All cables and air lines of a small indoor robot enter through one removable plate at the back of its base, 600 a year. Seen from outside, with y sideways from the middle and z up from the sole, it covers a window from y -49 to 49 and z 15 to 106, on a flat seat with M3 threads at (±53.5, 22), (±53.5, 57) and (±25, 113). It carries two M20 × 1 round sockets at (±32, 45), four M10 × 1 air unions at (±25, 23) and (±40, 23), the M4 protective earth at (0, 45), a battery holder on M3 pillars at (±46.5, 86) whose 13.8 × 4.5 mm plug must pass inside at (37, 86), and behind it a circuit board on 4.2 mm press-in standoffs at (±28, 74) and (±28, 98); users pull plugs by hand.

The plate must conduct, because the protective earth is bolted to it, and it must hold threads. Zinc-plated 3 mm mild steel does both.

The outline and plain openings are laser cut; the threaded and standoff holes are then drilled in a jig. At 116 × 112 mm it overlaps the window by 9 mm at the sides and below and 12 mm above, which leaves room for the six fixing screws. It stands 3 mm proud of the seat just where hands reach for the plugs, and laser cutting alone would leave its outline sharp there. The edge of its outer face is therefore broken by 0.4 mm all round, after cutting and before zinc plating.

Three millimetres gives an M20 × 1 socket three turns of thread, enough to place it while a lock nut behind takes the pull. The air unions pass through plain 10.3 mm holes and are clamped by nuts on both faces. Earth and battery pillars have tapped holes.

The battery lead goes through a 9 × 18 mm slot with 3 mm corners, so its plug passes ready fitted and the board can be connected on the bench.

CAD program (build123d, mm):

```python
"""Connector plate, drawn lying on its inner face: x and y here are the brief's y and z, and z points out of the base."""

from build123d import *

CLEARANCE = {2.5: 2.9, 3: 3.4, 4: 4.5, 5: 5.5, 6: 6.6, 8: 9}
PITCH = {2: 0.4, 2.5: 0.45, 3: 0.5, 4: 0.7, 5: 0.8, 6: 1, 8: 1.25}
PLATE = 3
EDGE_BREAK = 0.4  # on cut edges that a hand meets
PANEL_HALF = 58
PANEL_Z = (6, 118)
PANEL_SCREWS = [(way * y, z) for y, z in ((53.5, 22), (53.5, 57), (25, 113)) for way in (-1, 1)]
MACHINE_SOCKETS = [(-32, 45), (32, 45)]
AIR_INLETS = [(y, 23) for y in (-40, -25, 25, 40)]
UNION = (10, -14, 8)
BATTERY_Z = 86
BATTERY_PILLARS = [(-46.5, 0), (46.5, 0)]
CELL_LEAD_X, CELL_PLUG_WAY = 37, (4.5, 9)  # half sizes of the slot under the holder, which passes its 13.8 x 4.5 plug
EARTH_STUD = (0, 45)
BOARD_HOLES = [(x, y) for x in (-28, 28) for y in (-12, 12)]
STANDOFF = (4.2, 8)
CUT = Mode.SUBTRACT
CENTRE = ((0, 0),)


def discs(d, spots=CENTRE):
    with BuildSketch() as s:
        with Locations(*spots):
            Circle(d / 2)
    return s.sketch


def figure(points, radius=0):
    clockwise = sum(a[0] * b[1] - b[0] * a[1] for a, b in zip(points, [*points[1:], points[0]])) < 0
    with BuildSketch() as s:
        Polygon(*(points[::-1] if clockwise else points), align=None)
        if radius:
            fillet(s.vertices(), radius)
    return s.sketch


def oblong(x0, x1, y0, y1, radius=0):
    return figure([(x0, y0), (x1, y0), (x1, y1), (x0, y1)], radius)


def upright(sketch, z0, z1, mode=Mode.ADD, taper=0, plane=Plane.XY):
    """Extrudes a plan (x, y) between two heights."""
    return extrude(plane.offset(min(z0, z1)) * sketch, amount=abs(z1 - z0), taper=taper, mode=mode)


def shifted(spots, dx, dy=0):
    return [(x + dx, y + dy) for x, y in spots]


def panel_blank():
    wide, high = CELL_PLUG_WAY
    with BuildSketch() as s:
        add(oblong(-PANEL_HALF, PANEL_HALF, *PANEL_Z, 4))
        add(discs(CLEARANCE[3], PANEL_SCREWS), mode=CUT)
        add(discs(UNION[0] + 0.3, AIR_INLETS), mode=CUT)
        add(Pos(CELL_LEAD_X, BATTERY_Z) * oblong(-wide, wide, -high, high, 3), mode=CUT)
    return s.sketch


def panel_holes():
    """Holes of the connector plate: drilled, and tapped with their pitch."""
    drilled = [(STANDOFF[0], shifted(BOARD_HOLES, 0, BATTERY_Z))]
    tapped = [(20, MACHINE_SOCKETS, 1), (4, [EARTH_STUD], PITCH[4]), (3, shifted(BATTERY_PILLARS, 0, BATTERY_Z), PITCH[3])]
    return drilled, tapped


with BuildPart() as p:
    upright(panel_blank(), 0, PLATE)
    chamfer(p.faces().sort_by(Axis.Z)[-1].outer_wire().edges(), EDGE_BREAK)  # before zinc plating
    for kind in panel_holes():
        for d, spots, *_ in kind:
            upright(discs(d, spots), 0, PLATE, CUT)

result = p.part
```
